The arm of a tabletop game turns a corner where a flat upright meets a forward link. This small piece fills the inside of that corner and joins the two. Tape is wound over it later.

Datum: the line where the link's underside meets the plane of the upright's front face.
- The upright is 18 mm wide and ends 1 mm short of the datum.
- The link leaves at 79° to the upright, so it slopes 11° back toward the hub. It is two strips, each 10 mm wide, with centres 10.5 mm either side of the middle.
- A slanting brace closes the corner further out. Stay within 8 mm of the datum along both the upright and the link.
- A 10 N knock at the tip tries to lift the link's root off this piece with about 33 N.

One is needed, indoors.

The block is there to turn two thin edges into glue faces. It is beech, sawn from a strip, and glues well to wooden neighbours.

The section is 5 mm forward by 6 mm along the upright. The face under the link is bevelled by 11°, so it lies flat on the strips and sets the 79° corner while the glue dries. At its front edge the block is still 5 mm high. Both sizes stay inside the 8 mm left by the brace.

It is 24 mm wide, which covers the upright's full 18 mm and catches 6.5 mm of each strip. That makes 2 × 6.5 × 5.1 = 66 mm² of glue under the link. The 33 N pull is then about 0.5 MPa, little for wood glue, even before the tape adds its grip.

The part in build123d (millimetres):

```python
"""Elbow block."""

import math
from build123d import *

link_droop = 11
brace_width = 24
block_depth, block_height = 5, 6


def block_section():
    """One face lies on the inner arm, the bevelled one under the link."""
    return [(0, 0), (0, -block_height), (block_depth, -block_height), (block_depth, -block_depth * math.tan(math.radians(link_droop)))]


with BuildPart() as block:
    with BuildSketch():
        Polygon(*block_section(), align=None)
    extrude(amount=brace_width / 2, both=True)

result = block.part
```
